Each of a model aircraft's two arms is a box whose upright 3 mm side frames stand 36 mm apart inside and 42 mm outside, and this piece closes the level top of its inner end. From the inner end of the frames, their top edges run level for 115 mm and have notches 3 mm deep for tabs at 32–52 and 82–102 mm. Under full lift about 115 N of compression runs along the top of the box, shared with the frames. Three cable plugs, side by side over 17 mm, must be put in and pulled out from above about 54 mm along, in dry outdoor use; the year's need is two.

The piece has to keep two frames parallel and still let fingers and plugs through. I rout a plate from 3 mm plywood, 115 mm long and 42 mm wide over its tabs. Two tabs on each side, 20 mm long, lock it to the frames.

One long window, from 8 to 105 mm and 24 mm wide, leaves 3.5 mm on each side of the row of plugs and room to draw them back along the arm before lifting them out. Around it stay side rails 6 mm wide and end bars of 8 and 10 mm, which hold the frames apart.

If the rails had to take the whole 115 N alone, their 2 × 6 × 3 mm would see about 3 MPa. The window's corners have a 3 mm radius, and those beside the tabs are relieved for the frames' square edges.

The model, in CadQuery:

```python
"""Arm root top."""

import cadquery as cq

PLY = 3
RELIEF = 1.1  # radius cut into inside corners, so that square edges seat behind a 2 mm cutter
OPEN = 4  # how far an open cut runs out past the edge
ARM_HALF = 21
ARM_ROOT = 6
ARM_KINK = 121
ARM_WINDOW_R = 3
LADDER_HALF = 12
ROOT_ROOF_TABS, ROOT_ROOF_WINDOW = [(32, 52), (82, 102)], (8, 105, LADDER_HALF)


def window(start, end, half, radius):
    return (
        cq.Workplane("XY")
        .center((start + end) / 2, 0)
        .rect(end - start, 2 * half)
        .extrude(PLY)
        .edges("|Z")
        .fillet(radius)
    )


def notch(x0, x1, y0, y1):
    """Room for a tab, with a relief in each corner."""
    return (
        cq.Workplane("XY")
        .center((x0 + x1) / 2, (y0 + y1) / 2)
        .rect(x1 - x0, y1 - y0)
        .extrude(PLY)
        .rarray(x1 - x0 - RELIEF * 1.2, y1 - y0 - RELIEF * 1.2, 2, 2)
        .circle(RELIEF)
        .extrude(PLY)
    )


def tabbed(start, end, half, tabs):
    """A plate that lies between two trusses and reaches through them with its tabs."""
    stops = [start - OPEN, *[t for tab in tabs for t in tab], end + OPEN]
    plate = cq.Workplane("XY").center((start + end) / 2, 0).rect(end - start, 2 * half).extrude(PLY)
    for a, b in zip(stops[::2], stops[1::2]):
        plate = plate.cut(notch(a, b, half - PLY, half + OPEN))
        plate = plate.cut(notch(a, b, -half - OPEN, PLY - half))
    return plate


blank = tabbed(0, ARM_KINK - ARM_ROOT, ARM_HALF, ROOT_ROOF_TABS)

result = blank.cut(window(*ROOT_ROOF_WINDOW, ARM_WINDOW_R))
```
